In a cycloidal robot reducer, 40 loose pins stand in a fixed ring, and two lobed steel discs push against them. We need 200,000 pins a year.

- Each pin lies in a half-round groove of 7.006 mm in an iron ring and must be able to turn there.
- It slides in from one end. Once it is in, fixed lips close both ends of the groove, 24.2 mm apart.
- The two discs, each 12 mm wide, bear on the pin side by side.
- Load: up to 4.6 kN from a disc in an emergency stop, on a line contact with a hardened lobe.
- The pins take up the spread of ring and discs, so play must be adjustable in steps of microns at assembly.
- Surroundings: soft grease.

A line contact with a hardened lobe needs an equally hard pin, so it is 100Cr6, hardened through to about 61 HRC. At 200,000 a year, wire cut and headed to its chamfers wastes almost nothing. Centreless grinding then gives the diameter.

The nominal size is 6.999 mm. Pins are sorted up to 0.006 mm over and under, and a set is chosen for each pair of discs. The largest, 7.005 mm, still turns in its groove.

The length of 24 mm spans both discs and leaves 0.2 mm between the lips. Chamfers of 0.4 mm lead the pin into its groove. A plain cylinder needs no marking for position and can go in either way round.

The model, in build123d:

```python
"""Ring pin."""

from build123d import *

PIN_D = 7
PIN_PLAY, PIN_CHAMFER = 0.001, 0.4  # pins are graded in microns, to 0.006 over and under, and set the play of each pair of discs
DISC_W = 12
PIN_L = 2 * DISC_W

with BuildPart() as pin:
    Cylinder((PIN_D - PIN_PLAY) / 2, PIN_L)
    chamfer(pin.edges().filter_by(GeomType.CIRCLE), PIN_CHAMFER)

result = pin.part
```
